- Fixed centre of a sliding-sleeve valve. It seals when shut, lets liquid past when open, and holds back the valve of a male insert, which presses on its front with up to 7.4 N.
- Datum: coupling mouth, y rearward on the axis, mm.
- Sleeve: bore ø2.6, front y=7.7 when shut, which must be flush. It carries a 2.2×1 O-ring in a ø4.1 gland at y=8.3–9.6 and moves back 3.2 to open, 3.5 at most.
- Bush moving with it: bore ø2.6–2.75, tail ø4.0, end at y=16.8 when shut. It needs guidance and a stop good for 25 N.
- Insert opening: ø2.6.
- Spring: inside ø5.1, outside ø6.4, rear end at y=21.0, 7 to 12 N.
- Seat: bore ø6.8, floor y=21.7, with a ø3 funnel in its middle.
- Passage at least that of a ø1.5 hole.
- Water, ethanol, bleach, 0–49 °C. 100,000 yearly.

The head is 2.4 mm: it enters the insert's 2.6 mm opening and squeezes the O-ring by 15%. Its front tapers to 2.0 mm. Behind the head a 1.1 mm cone leads down to a 1.3 mm neck, where the ring stands when the valve is open. The gap there is π/4 × (2.1² − 1.3²) = 2.1 mm², against 1.8 mm² for a 1.5 mm hole. On closing, the ring climbs the cone again.

The neck carries 7.4 N, or 5.6 MPa, but it is slender. PEEK is stiff for a plastic and stands the liquids.

From y=16.3 a 2.4 mm shank guides the bush, and a 4.0 mm disc at y=20.3 stops it.

The foot is a rim on four 0.7 mm spokes. The spring bears on the rim, and liquid passes between the spokes to the funnel. It presses into its seat by 0.05 mm.

The head is moulded in one round pocket, so its seal land has no parting line; two slides form neck and shank.

CAD program (CadQuery, mm):

```python
"""Stem."""

import cadquery as cq

NOSE_LEAD = 0.45
VALVE_FACE_Y = 7.7
CHAMBER_D = 6.8
PRESS = 0.05
HEAD_D = 2.4
HEAD_TIP_D = 2.0
HEAD_LENGTH = 2.2
HEAD_CONE = 1.1
NECK_D, NECK_END, SHANK_Y, STOP_D = 1.3, 13.1, 16.3, 4.0
FOOT_Y, FOOT_LENGTH, SPOKE_WIDTH, RIM_BORE = 21.0, 0.7, 0.7, 5.2
STOP_Y, FOOT_END = FOOT_Y - FOOT_LENGTH, FOOT_Y + FOOT_LENGTH


def across(y):
    """The plane square to the flow axis at y: its x is X, its y is Z, and it faces the mouth."""
    return cq.Workplane("XZ", origin=(0, y, 0))


def turned(*corners):
    """A solid of revolution about the flow axis, from (diameter, y) corners."""
    return (
        cq.Workplane("XY")
        .polyline([(d / 2, y) for d, y in corners])
        .close()
        .revolve(360, (0, 0, 0), (0, 1, 0))
    )


head_end = VALVE_FACE_Y + HEAD_LENGTH

# Head with a cone at each end for the seal to climb, neck, shank that guides the bush, and the stop
stem = turned((0, VALVE_FACE_Y), (HEAD_TIP_D, VALVE_FACE_Y), (HEAD_D, VALVE_FACE_Y + NOSE_LEAD), (HEAD_D, head_end), (NECK_D, head_end + HEAD_CONE),
              (NECK_D, NECK_END), (HEAD_D, SHANK_Y), (HEAD_D, STOP_Y), (STOP_D, STOP_Y), (STOP_D, FOOT_Y), (0, FOOT_Y))

# Foot: a rim for the spring on four spokes; the liquid passes between them
foot = (
    across(FOOT_END).circle((CHAMBER_D + PRESS) / 2).circle(RIM_BORE / 2).extrude(FOOT_LENGTH)
    .union(across(FOOT_END).rect(RIM_BORE, SPOKE_WIDTH).extrude(FOOT_LENGTH))
    .union(across(FOOT_END).rect(SPOKE_WIDTH, RIM_BORE).extrude(FOOT_LENGTH))
)

result = stem.union(foot)
```
